Two frame plates of a track unit stand 164 mm apart. Near the idler they need a tie that also takes the thrust of both belt adjusters. Measure across from the inner plate's face, and along from the idler's axis. Two M6 screws come through each plate, 78 mm along, 18 mm above and below the axle's height. The inner adjuster, an M6 set screw, presses at 2.5 mm across. The outer one, an M8 screw that needs a thread here, runs at 171.5 mm, outside the outer plate, which has an opening 16.6 mm high for it. Each pushes with up to 1.7 kN. The idler's discs come within 69 mm along when slack, a roller starts at 101.5 mm, the belt's teeth pass 48 mm above and below, and a cover closes the outside at 180.5 mm. Mud and water get in. Quantity: 800 a year.

All the adjusters' thrust acts at axle height, so a flat bar on edge does the job. It is laser cut from 15 mm 6061-T6 plate, tapped and tumbled.

The body is 164 mm long and fits between the plates as a spacer. Its ends are 48 mm high, which gives the M6 threads, 36 mm apart and 16 mm deep, metal on both sides. Between them the bar narrows to 24 mm to save weight. It stands from 70.5 to 85.5 mm along, so it clears the slackened idler's discs by 1.5 mm.

A nose 16 mm high passes through the outer plate and ends at 178.5 mm, 2 mm inside the cover. It carries the M8 thread for the outer adjuster, through the full 15 mm.

The nose is loaded 7.5 mm from its root. With 1.7 kN that is about 12.8 Nm on a section modulus of 600 mm³, or 21 MPa. The inner set screw simply presses on the bar's flat face, close beside the inner plate.

The model, in CadQuery:

```python
"""Tension bar. x runs across, with the inner plate's face at x = 100; y is up from the axle's height; z runs toward the idler, from 85.5 mm along."""

import math
import cadquery as cq

PITCH = {3: 0.5, 4: 0.7, 5: 0.8, 6: 1.0, 8: 1.25}
TAP_DRILL = {3: 2.5, 4: 3.3, 5: 4.2, 6: 5.0, 8: 6.8}
POINT = 118  # angle of the drills
FRAME_T = 6
INNER_X = 94
OUTER_X = 264
TIE_THREAD = 16
BAR_T = 15
BAR_H = 24
BAR_END = (22, 48)
BAR_SCREW_Z = 18
BAR_NOSE_X = 278.5
BAR_NOSE_H = 16
JACK_X = 271.5


def drilled_depth(size, depth):
    return depth + 3 * PITCH[size]


def tapped_hole(size, depth):
    """A blind metric thread from z = 0 down, with the drill's run-out under it."""
    r, bottom = TAP_DRILL[size] / 2, -drilled_depth(size, depth)
    point = bottom - r / math.tan(math.radians(POINT / 2))
    return (
        cq.Workplane("XZ")
        .polyline([(0, 0), (size / 2, 0), (size / 2, -depth), (r, -depth), (r, bottom), (0, point)])
        .close()
        .revolve(360, (0, 0), (0, 1))
    )


BAR_FACES = (INNER_X + FRAME_T, OUTER_X)


def tension_bar_blank():
    (near, far), (length, height) = BAR_FACES, BAR_END
    slope = length + (height - BAR_H) / 2
    top = [
        (near, height / 2 - 0.5),
        (near + 0.5, height / 2),
        (near + length, height / 2),
        (near + slope, BAR_H / 2),
        (far - slope, BAR_H / 2),
        (far - length, height / 2),
        (far - 0.5, height / 2),
        (far, height / 2 - 0.5),
        (far, BAR_NOSE_H / 2),
        (BAR_NOSE_X - 1, BAR_NOSE_H / 2),
        (BAR_NOSE_X, BAR_NOSE_H / 2 - 1),
    ]
    return cq.Workplane("XY").polyline(top + [(x, -y) for x, y in top[::-1]]).close().extrude(BAR_T)


bar = tension_bar_blank().faces(">Z").workplane(origin=(JACK_X, 0, 0)).hole(8)

for x, turn in zip(BAR_FACES, (-90, 90)):
    screw_hole = tapped_hole(6, TIE_THREAD).rotate((0, 0, 0), (0, 1, 0), turn)
    for side in (1, -1):
        bar = bar.cut(screw_hole.translate((x, side * BAR_SCREW_Z, BAR_T / 2)))

result = bar
```
